Background: a servo motor drives one of three gear wheels that sit close together on a common axis in a robot's elbow. This is the motor's pinion. Distances are from the motor's flange face.

- Motor shaft: 22 mm, from a shoulder at 8 to its end at 58; key 6 mm wide; M5 thread in the end.
- Driven wheel: 54 teeth, module 2, pressure angle 20°, from 36 to 48, its axis 90 mm from the motor's.
- Wheels that it must miss, on that same axis: 100 mm across from 17 to 29, and 122 mm across from 52 to 64.
- The housing's wall stands at 72.
- Peak torque 10 N m, up to 3,560 rpm, in grease.
- Must come off the shaft for service, and must not work loose.
- 800 a year.

At 90 mm between axes, a 54-tooth wheel of module 2 needs a pinion of 36 teeth. The tooth force is small, 10 / 0.036 = 280 N. Speed and wear call for hardened flanks, so it is 16MnCr5, hobbed and case-hardened, with the bore ground.

The teeth are 14 mm wide, from 35 to 49, and overlap the wheel by 1 mm on each side. They end 3 mm before the 122 mm wheel, which a tip radius of 38 mm would strike. Everywhere else the body is a 36 mm hub, which passes that wheel by 11 mm and leaves 4.2 mm of steel over the keyway.

The gear is 57 mm long, from the shaft's shoulder to 65, and so ends 7 mm beyond the shaft. An end screw and washer can then draw it hard against the shoulder. The bore slides on, and the key carries the torque.

The part in FreeCAD (millimetres):

```python
"""J5 pinion. z = 0 is the shaft's shoulder, 8 mm from the motor's flange face; +z points away from the motor."""

import math
import FreeCAD as App
import Part
from FreeCAD import Vector


def polar(radius, angle):
    return radius * math.cos(math.radians(angle)), radius * math.sin(math.radians(angle))


KEY_DEPTH = {6: (3.5, 2.8)}  # DIN 6885: in the shaft, in the hub
MODULE = 2
PRESSURE_ANGLE = 20
WRIST_BACKLASH = 0.1


def half_tooth(teeth, module, radius, backlash):
    """Half the angle that an involute tooth takes up at a radius."""
    pitch_r = module * teeth / 2

    def roll(r):
        a = math.acos(min(pitch_r * math.cos(math.radians(PRESSURE_ANGLE)) / r, 1))
        return math.tan(a) - a

    return math.degrees((math.pi * module / 2 - backlash) / (2 * pitch_r) + roll(pitch_r) - roll(radius))


def spline(points):
    curve = Part.BSplineCurve()
    curve.interpolate(points)
    return curve.toShape()


def spur_face(teeth, backlash, level):
    radii = [MODULE * (teeth / 2 + rise) for rise in (-1.25, -0.7, -0.2, 0.4, 1)]

    def flank(n, side):
        return [Vector(*polar(r, 360 * n / teeth + side * half_tooth(teeth, MODULE, r, backlash)), level) for r in radii]

    edges = []
    for k in range(teeth):
        rising, falling, following = flank(k, -1), flank(k, 1), flank((k + 1) % teeth, -1)
        edges += [
            spline(rising),
            Part.LineSegment(rising[-1], falling[-1]).toShape(),
            spline(falling[::-1]),
            Part.LineSegment(falling[0], following[0]).toShape(),
        ]
    return Part.Face(Part.Wire(edges))


def keyed_bore(wheel, size, key, end):
    radius = size / 2
    bore = Part.makeCylinder(radius, end)
    lower = Part.makeCone(radius + 0.3, radius, 0.3)
    upper = Part.makeCone(radius, radius + 0.3, 0.3, Vector(0, 0, end - 0.3))
    keyway = Part.makeBox(size / 2 + KEY_DEPTH[key][1], key, end, Vector(0, -key / 2, 0))
    return wheel.cut(bore).cut(lower).cut(upper).cut(keyway)


def spur_gear(teeth, width, backlash, bore, key, hub, hub_long, nose):
    """The hub from z = 0, then the teeth and the nose; a tooth and the keyway lie toward +x."""
    end = hub_long + width + nose
    wheel = spur_face(teeth, backlash, hub_long).extrude(Vector(0, 0, width))
    wheel = wheel.fuse(Part.makeCylinder(hub / 2, end)).removeSplitter()
    return keyed_bore(wheel, bore, key, end).removeSplitter()


result = spur_gear(teeth=36, width=14, backlash=WRIST_BACKLASH, bore=22, key=6, hub=36, hub_long=27, nose=16)
Part.show(result)
```
